We need the foam block for a filter chamber. It strains the water and houses the bacteria that clean it, so water must go through it and not past it. The flow is 1,200 L/h, upward.

Measure from the ledge it stands on. There the chamber is about 51.7 mm deep and 49.7 wide, with barrel-shaped sides. The walls open by 0.6 degrees each, to 53.4 × 51.4 mm at the rim, 82 mm up. The next piece's underside is 75 mm above the ledge. Each block must give at least 150 cm3 in place.

Owners push it in by hand, and squeeze it out in a bucket every few weeks for years. Make 200,000 a year.

Open pores matter most here, so I choose reticulated foam with 25 pores an inch. It passes water easily and springs back after rinsing.

The block has one constant section, 55 × 53 mm, so it can be sliced from a contour-cut bar. That is 0.8 mm larger than the chamber on every side at the rim and about 1.7 mm at the ledge. The taper thus squeezes the foam hardest at the bottom, where water enters, and closes the way round it. A tapered block would fit more evenly but could not be sliced from a bar.

At 73 mm it stays 2 mm short of the piece above. In place it fills about 25 cm2 × 73 mm = 183 cm3, and 333 cm3/s passes at about 13 cm/s.

CAD program (CadQuery, mm):

```python
"""Filter sponge."""

import math
import cadquery as cq

LENGTH, WIDTH = 81, 55
SIDE_R = 270
FRONT_R = 300
CORNER_R = 5.5
SIDE_CENTRE = SIDE_R - WIDTH / 2
CHAMBER_L = 57
WALL = 1.8
SPONGE_H, SPONGE_FULL = 73, 0.8


def rise(length, angle):
    return length * math.tan(math.radians(angle))


def plan(length, height, inset=0, corner=1, lean=1):
    """The outline, cut off at length. Front and back fall away from the middle, as the chamber's walls do."""
    back = length - inset
    body = (
        cq.Workplane("XY")
        .polyline([
            (-1, -WIDTH),
            (back - rise(WIDTH, lean), -WIDTH),
            (back, 0),
            (back - rise(WIDTH, lean), WIDTH),
            (-1, WIDTH),
        ])
        .close()
        .extrude(height)
    )
    for side in (-1, 1):
        sides = cq.Workplane("XY").moveTo(LENGTH / 2, side * SIDE_CENTRE).circle(SIDE_R - inset).extrude(height)
        front = cq.Workplane("XY").moveTo(FRONT_R, side * rise(FRONT_R, 1)).circle(FRONT_R - inset).extrude(height)
        body = body.intersect(sides).intersect(front)
    body = (
        body.edges("|Z")
        .filter(lambda e: abs(e.Center().y) > 1 and e.Center().x < 10)
        .fillet(max(CORNER_R - inset, 1))
    )
    return (
        body.edges("|Z")
        .filter(lambda e: abs(e.Center().y) > 1 and e.Center().x > 10)
        .fillet(max(corner - inset, 1))
    )


result = plan(CHAMBER_L, SPONGE_H, WALL - SPONGE_FULL)
```
